A sewer camera looks out through a glass disc, and this part keeps the disc in. Datum: the front of the faceplate, on the lens axis.

- The disc is 20 x 2 and lies flush with the faceplate, on an O-ring that pushes it outward. Gas inside can add 22 N.
- The faceplate has four M2 threads on a circle of 25, at 45 degrees to its edges.
- The lens is 6 wide and its edge sits 4.2 behind the datum. It needs a clear view of 45 degrees to every side of its axis.
- Two lamps beside it leave a radius of 16.
- The head bumps along pipe walls and is hosed down, so nothing should catch.
- Make 25 a year.

The view decides the shape. A flat ring thick enough to hide screw heads would cut into the picture, so the ring is dished. It starts at a 17.5 mm opening with a lip only 1 mm thick and widens to 25.5 at its 4 mm height. That slope is 53 degrees from the axis, outside the view.

The opening laps the glass by 1.25 mm all round, which holds it against O-ring and gas. The outside is 31.5, which clears the lamps, with a 2 mm chamfer for bumps.

The M2 heads stand on seats 1.5 above the faceplate, so they end below the rim. The seats run out through the edge, so dirt washes out. Turned and milled on the end of a 6061 bar, the piece is nearly finished before it is parted off.

CAD program (FreeCAD, mm):

```python
"""Bezel."""

from math import atan2, cos, degrees, radians, sin

import FreeCAD as App
import Part
from FreeCAD import Vector

CLEAR = {2: 2.4, 2.5: 2.9, 3: 3.4, 4: 4.5, 5: 5.3, 8: 8.4}  # ISO 273
BEZEL_D = 31.5
BEZEL_OPENING = 17.5
BEZEL_T = 4
BEZEL_SEAT = 1.5
BEZEL_PCD = 25
BEZEL_LIP, BEZEL_DISH_D, BEZEL_CHAMFER = 1, 25.5, 2
FOUR = range(45, 360, 90)
Z = Vector(0, 0, 1)


def polar(radius, angle):
    return radius * cos(radians(angle)), radius * sin(radians(angle))


def on_circle(diameter, angles):
    return [polar(diameter / 2, a) for a in angles]


def half_section(*points):
    """Half of a round piece's section, from (radius, z) corners."""
    corners = [Vector(r, 0, z) for r, z in points]
    return Part.Face(Part.makePolygon(corners + corners[:1]))


def scallops(screws, width, z):
    """Screw seats that run out through the edge, from (x, y, way out)."""
    r = width / 2
    a, b = Vector(0, -r, 0), Vector(2 * width, -r, 0)
    c, d = Vector(2 * width, r, 0), Vector(0, r, 0)
    outline = Part.Wire([
        Part.LineSegment(a, b).toShape(),
        Part.LineSegment(b, c).toShape(),
        Part.LineSegment(c, d).toShape(),
        Part.Arc(d, Vector(-r, 0, 0), a).toShape(),
    ])
    seats = []
    for x, y, angle in screws:
        seat = Part.Face(outline)
        seat.Placement = App.Placement(Vector(x, y, z), App.Rotation(Z, angle))
        seats.append(seat)
    return seats


def bezel_screws():
    return on_circle(BEZEL_PCD, FOUR)


inner, outer = BEZEL_OPENING / 2, BEZEL_D / 2
bezel = half_section((inner, 0), (outer, 0), (outer, BEZEL_T - BEZEL_CHAMFER), (outer - BEZEL_CHAMFER, BEZEL_T),
                     (BEZEL_DISH_D / 2, BEZEL_T), (inner, BEZEL_LIP)).revolve(Vector(0, 0, 0), Z, 360)
for seat in scallops([(x, y, degrees(atan2(y, x))) for x, y in bezel_screws()], 4.6, BEZEL_SEAT):
    bezel = bezel.cut(seat.extrude(Z * BEZEL_T))
for x, y in bezel_screws():
    bezel = bezel.cut(Part.makeCylinder(CLEAR[2] / 2, BEZEL_T, Vector(x, y, 0)))

result = bezel
Part.show(result)
```
